- Job: carry 0.5 A from a tether wire into a liquid gallium-alloy conductor inside a soft silicone robot.
- Datum: the centre of the pool where the conductor ends. The pool is 0.6 mm across and 0.15 mm high on a silicone floor.
- A silicone cover, 0.35 mm thick over the floor, is poured and cured round the part once it is in place. A drop of silicone sealant then covers the spot and climbs the wire to 0.5 mm above the skin.
- Outside, a 0.071 mm enamelled wire is soldered on at 170 °C, to a 0.45 mm bead of tin-bismuth solder that covers the last 0.3 mm of the part. The joint must stand at least 0.8 mm clear of the skin, and nothing may rise more than 2 mm above it.
- The tether pulls with up to 0.3 mN. Tweezers hold the part during soldering, so it must also resist clumsy handling.
- Gallium creeps into many metals.
- Quantity: 120 a year.

Copper wire solders easily and bends cold in a simple form. I use 0.25 mm wire: lying 0.02 mm above the floor it reaches 0.27 mm, so it still fits within the 0.35 mm cover. Its resistance is under 1 mΩ. Nickel plating keeps the gallium out of the copper. It goes on after the wire is cut, chamfered and bent, or the toe's cut end would lie bare in the pool. Nickel takes solder less readily than copper, so the bead is melted on with an active flux, and the part washed, before it goes into the silicone.

A straight pin would rely on friction in soft silicone. This one has a foot: a 0.5 mm run that lies mostly in the pool, then a heel of 0.35 mm radius turning outward. The cured cover closes over the run and round the lower heel, so a pull has to tear silicone. I estimate about 0.2 N for that, still to be tested, against 0.3 mN from the tether. It is not enough against clumsy tweezers if the robot is held down: 0.2 N is the weight of only 20 g, and a hand easily pulls more. So the robot must lie loose while the wire is soldered on. It weighs 1.6 mN, and follows the tweezers before the anchor tears.

Above the heel come a 0.35 mm rise, a 50° bend of 0.6 mm radius and a 0.5 mm straight tip. The tip stands about 1.3 mm above the cover, which keeps the solder joint clear and leaves about 0.7 mm of bare wire for tweezers between the sealant and the bead. Both ends have 0.05 mm chamfers.

The model, in build123d:

```python
"""Lead stub."""

from functools import cache
from build123d import *

STUB_D, STUB_CHAMFER = 0.25, 0.05  # 30 AWG
ANCHOR_L = 0.5
HEEL_R = 0.35
STUB_RISE, STUB_BEND_R, STUB_BEND, STUB_TIP = 0.35, 0.6, 50, 0.5


@cache
def make_lead_stub():
    """Copper wire under nickel, which keeps the gallium out of it. Its anchor is cast in: the toe lies in the pool,
    and the heel takes the tether's pull (about 0.2 N to tear it out, against the tether's 0.3 mN). The origin is the middle
    of the toe's end, and z points out of the skin. The pool's centre, on its floor, is at (0, -0.15, -0.145)."""
    with BuildPart() as stub:
        with BuildLine(Plane.YZ) as path:
            anchor = Line((0, 0), (-ANCHOR_L, 0))
            heel = JernArc(anchor @ 1, (-1, 0), HEEL_R, -90)
            rise = PolarLine(heel @ 1, STUB_RISE, direction=(0, 1))
            bend = JernArc(rise @ 1, (0, 1), STUB_BEND_R, STUB_BEND)
            PolarLine(bend @ 1, STUB_TIP, 90 + STUB_BEND)
        with BuildSketch(Plane.XZ):
            Circle(STUB_D / 2)
        sweep(path=path.wire())
        chamfer([face.edge() for face in stub.faces().filter_by(GeomType.PLANE)], STUB_CHAMFER)
    return stub.part


result = make_lead_stub()
```
